Please design the end closure for a dry electronics housing that works at 6,000 m, 60.5 MPa outside and air inside. Both ends use the same part, so twelve a year.

Datum: the tube's end face, outward positive. The tube is 215 outside; its bore is 154 for the first 30, then 152.4, with a 1.5 chamfer at the mouth. Its end has four M6 threads on a 172 circle.

Seven connectors or sensors screw into the closure and seal on a flat face: six 7/16-20 UNF with 21 mm sleeves and one 5/8-18 UNF with a 26 mm sleeve. Their wires pass through. Inside, a tray's bent tab bolts flat against the closure at 28 behind the datum, with two M5 screws at 15 either side of the middle and 31.5 below the axis.

To service it, the closure and tray are drawn out over a frame bar that lies 103 below the axis, with screw heads on it that reach up to 97.4 below the axis. After a dive it may stick.

Pressure presses the cap onto the tube with 60.5 MPa over a 190 mm disc, or 1.7 MN. The ring of contact has about 9,000 mm², so it sees 190 MPa. Grade 5 titanium yields at 828 and stands bare in the sea. The cap is turned and grooved, then drilled.

The flange is 190 across rather than the tube's 215, because 107.5 mm of radius would hit the bar on the way out. It is 30 thick. A crown rises from 160 to 136 across and brings the middle to 100 mm in all, which keeps plate bending near 1.24 × 60.5 × (87/100)² = 57 MPa before the ports' own stress rise.

Six ports lie on a 100 circle round the larger one, all on the crown's flat top. The 153.9 spigot carries two 4 mm O-rings, so one may fail. Two M10 threads in the flange let screws jack a stuck cap off.

The model, in FreeCAD:

```python
"""Control cap."""

import math
import FreeCAD as App
import Part
from FreeCAD import Vector

PITCH = {3: 0.5, 4: 0.7, 5: 0.8, 6: 1, 8: 1.25, 10: 1.5, 12: 1.75, 16: 2, 11.11: 1.27, 15.88: 1.411, 25.4: 1.814}
CLEAR = {3: 3.4, 4: 4.5, 5: 5.5, 6: 6.6, 8: 9, 10: 11, 12: 13.5, 16: 17.5}
PORT, POWER_PORT, PORT_DEPTH = 11.11, 15.88, 14  # 7/16-20 UNF and 5/8-18 UNF ports of bulkhead connectors, which seal on the flat round them
PORT_BORE = {PORT: 9.8, POWER_PORT: 14.5}
PILOT_PLAY = 0.05
SIDES = (-1, 1)
LIGHT = (3.04, 4.5)
POD_D = 190
POD_SEAT = 154
CONTROL_CROWN = (160, 136, 72)
POD_CAP_T, POD_SPIGOT, POD_PCD, POD_PORT_PCD, POD_RINGS = 30, 28, 172, 100, (-8, -19)
TRAY_DROP = 11
UP = Vector(0, 0, 1)
DOWN = Vector(0, 0, -1)


def ring_of(pcd, count, z=0, start=0):
    """Places on a bolt circle."""
    angles = [math.radians(start + 360 * k / count) for k in range(count)]
    return [Vector(pcd / 2 * math.cos(a), pcd / 2 * math.sin(a), z) for a in angles]


def half_section(*corners):
    """The section of a round piece from (diameter, z) corners; a third number chamfers that corner."""
    spots, points = [Vector(c[0] / 2, 0, c[1]) for c in corners], []
    for k, (corner, spot) in enumerate(zip(corners, spots)):
        if len(corner) > 2:
            for way in SIDES:
                along = (spots[(k + way) % len(spots)] - spot).normalize()
                points.append(spot + along * corner[2])
        else:
            points.append(spot)
    return Part.Face(Part.makePolygon(points + [points[0]]))


def holes(shape, places, d, depth, way=DOWN):
    """Holes from each place, along way."""
    return shape.cut([Part.makeCylinder(d / 2, depth, p, way) for p in places])


def tapped(shape, places, size, depth, way=DOWN):
    """Blind threads, with the tap drill running on past them."""
    shape = holes(shape, places, size, depth, way)
    return holes(shape, places, round(size - PITCH[size], 1), depth + 2.5 * PITCH[size], way)


def ports(shape, places, size, depth):
    """Connectors' threads, with the wires' way running on to that depth."""
    shape = holes(shape, places, size, PORT_DEPTH)
    return holes(shape, places, PORT_BORE[size], depth)


def ring_groove(d, z, cord):
    """Corners of an O-ring groove in a spigot of diameter d, z rising: 20% squeeze."""
    floor = d - 1.6 * cord + PILOT_PLAY
    return [(d, z - 0.65 * cord), (floor, z - 0.65 * cord), (floor, z + 0.65 * cord), (d, z + 0.65 * cord)]


spigot, (foot, top, face) = POD_SEAT - 0.1, CONTROL_CROWN

POD_PORTS = ring_of(POD_PORT_PCD, 6, face, 30) + [Vector(0, 0, face)]
POD_FITTINGS = ("Depth sensor", *["Bulkhead connector"] * 5, "Link connector")
LARGE_FITTINGS = {"Link connector": POWER_PORT}
TRAY_LEG = 22
TRAY_FIXINGS = [Vector(side * 15, -TRAY_DROP - LIGHT[1] - (TRAY_LEG - 6), -POD_SPIGOT) for side in SIDES]


def port_of(fitting):
    return LARGE_FITTINGS.get(fitting, PORT)


section = half_section(
    (0, -POD_SPIGOT),
    (spigot, -POD_SPIGOT, 1.5),
    *ring_groove(spigot, POD_RINGS[1], 4),
    *ring_groove(spigot, POD_RINGS[0], 4),
    (spigot, 0),
    (POD_D, 0),
    (POD_D, POD_CAP_T, 2),
    (foot, POD_CAP_T),
    (top, face),
    (0, face),
)
cap = section.revolve(Vector(0, 0, 0), UP, 360)
cap = holes(cap, ring_of(POD_PCD, 4, POD_CAP_T, 45), CLEAR[6], POD_CAP_T)
cap = holes(cap, ring_of(POD_PCD, 2, POD_CAP_T, 90), 10, POD_CAP_T)  # two M10 x 70, threaded to the head, jack the spigot out here; the head of a 60 meets the crown 5 short
for place, fitting in zip(POD_PORTS, POD_FITTINGS):
    cap = ports(cap, [place], port_of(fitting), face + POD_SPIGOT)
cap = tapped(cap, TRAY_FIXINGS, 5, 11, UP)

result = cap
Part.show(result)
```
